Oil for a vane pump's bearings and vanes is drawn by vacuum from the filter to the drive-end cover, an estimated 0.8 litres a minute at about 80 °C, and this pipe carries it, with up to 1 bar across its wall. Taking the centre of the cover's banjo eye as datum, the filter's eye lies 78.5 mm left, 201.5 mm back and 19.5 mm lower; the first socket faces back and the second forward, and each takes 6 mm tube from 9 to 16 mm off its eye's centre. The shaft axis runs 54.5 mm above the datum inside a coupling housing of 100 mm diameter, a motor flange and foot fill the middle for 70 mm to each side from 103 mm back, and the tank's wall stands 88 mm to the left; 1,500 pipes are needed a year.

The pipe must get from under the coupling housing to the filter, round the motor flange. It is bent from 6 mm copper tube with a 1 mm wall, which bends easily and can be brazed into the eyes' sockets.

It runs straight back, crosses to the left 45 mm behind the first eye, well before the flange, and then runs back beside the motor. Both ends lie parallel and the crossing is square to them. That makes two 90° bends in one plane, so the finished pipe can be checked lying flat on a bench.

The bends have a 12 mm radius, two tube diameters. The shorter straight end is 24 mm, ample for a socket 7 mm deep. Beside the tank, 6.5 mm stays free.

The 4 mm bore carries 13.3 cm³/s / 12.6 mm² = 1.1 m/s. Pressure hardly loads the wall: 0.1 MPa × 3 / 1 = 0.3 MPa.

CAD program (CadQuery, mm):

```python
"""Feed pipe."""

import math
import cadquery as cq

GASKET_T = 1
AXIS_Z = 130
STAGE_Y = 158
STAGE_L = 90
END = STAGE_L / 2
FEED_R = 48
FEED_Z = 26.5
TANK_X = -136
TANK_Y = 89
TANK_L = 332
TANK_Z = 137
FILTER_Y = -81
GALLERY_Z = 9
LUG_FACE = -51
PIPE_D = 6
PIPE_WALL = 1
PIPE_BEND = 12
EYE_T = 10
EYE_SOCKET = 9
COPPER_T = 1.5
EYE_OFF = COPPER_T + EYE_T / 2

FEED_EYE = cq.Vector(0, STAGE_Y + END + FEED_Z, AXIS_Z - FEED_R - EYE_OFF)
FILTER_EYE = cq.Vector(
    TANK_X - LUG_FACE + EYE_OFF,
    TANK_Y + TANK_L + GASKET_T + GALLERY_Z,
    TANK_Z + FILTER_Y,
)
FEED_RUN = 45  # from the feed eye to the crossing

# The run lies in one plane, about its first eye: along Y, across, and along Y again
run = FILTER_EYE - FEED_EYE
across = math.hypot(run.x, run.z)
plane = cq.Plane(origin=(0, 0, 0), xDir=(run.x, 0, run.z), normal=(-run.z, 0, run.x))

# A run without what the fittings take at its ends
line = (
    cq.Workplane(plane)
    .moveTo(0, EYE_SOCKET)
    .lineTo(0, FEED_RUN - PIPE_BEND)
    .tangentArcPoint((PIPE_BEND, FEED_RUN), relative=False)
    .lineTo(across - PIPE_BEND, FEED_RUN)
    .tangentArcPoint((across, FEED_RUN + PIPE_BEND), relative=False)
    .lineTo(across, run.y - EYE_SOCKET)
)

result = (
    cq.Workplane("XZ", origin=(0, EYE_SOCKET, 0))
    .circle(PIPE_D / 2)
    .circle(PIPE_D / 2 - PIPE_WALL)
    .sweep(line)
)
```
